A 12 mm air hose has to hang clear of a turning head, held by a small guide plate below a fixed bracket. This part carries the guide.

- Above: the bracket's flat underside, with an M6 stud standing 8 mm out of it.
- Below: the guide, 1.5 mm sheet with a 6.6 mm hole, its upper face 33 mm under the bracket. An M6 x 10 screw comes from beneath.
- The hose passes 32 mm to one side of the stud's axis.
- Assume 50 N of pull from the hose, in any direction.
- Indoors, dusty; 40 a year.

The job is a spacer with a thread at each end, so it is a plain round: S355 bar, 12 mm in diameter, turned to 33 mm long.

One M6 thread runs right through. The stud fills 8 mm of it from above and the screw 8.5 from below, so they never meet, and the piece can go in either way up.

Twelve millimetres leaves 3 mm of wall round the thread and a flat shoulder for the bracket and the guide. The hose pulls 33 mm below the bracket and 32 mm to one side, a lever of 46 mm, so 50 N in the worst direction bends the upper end with 2.3 N m, about 14 MPa in the tube. The hose's axis is 32 mm away, so the pillar stays well clear of it. Both ends have a 0.5 mm chamfer.

A pull square to the 32 mm arm also twists the pillar with 1.6 N m, and one way round that unscrews it from the stud. The smooth round needs no flats against this. The screw from below tightens the same way round as the pillar does on its stud, so 4 N m on the screw passes through the pillar and tightens that as well. Slackening it takes about two thirds as much, 2.6 N m, which is more than the hose's 1.6. The guide has to be free to turn meanwhile: a hand that holds it back takes part of the 4 N m, and the pillar needs at least 2.4 of them. So the pillar is first run up to the bracket by hand, and the guide is set a few degrees short of its place, for the screw to bring it round.

CAD program (CadQuery, mm):

```python
"""Guide pillar."""

import cadquery as cq

LEAD_IN = 0.5
GUIDE_POST = (12, 33)

pillar = (
    cq.Workplane("XY")
    .circle(GUIDE_POST[0] / 2)
    .extrude(GUIDE_POST[1])
    .edges("%CIRCLE")
    .chamfer(LEAD_IN)
    .faces(">Z")
    .workplane()
    .hole(6)
)

result = pillar
```
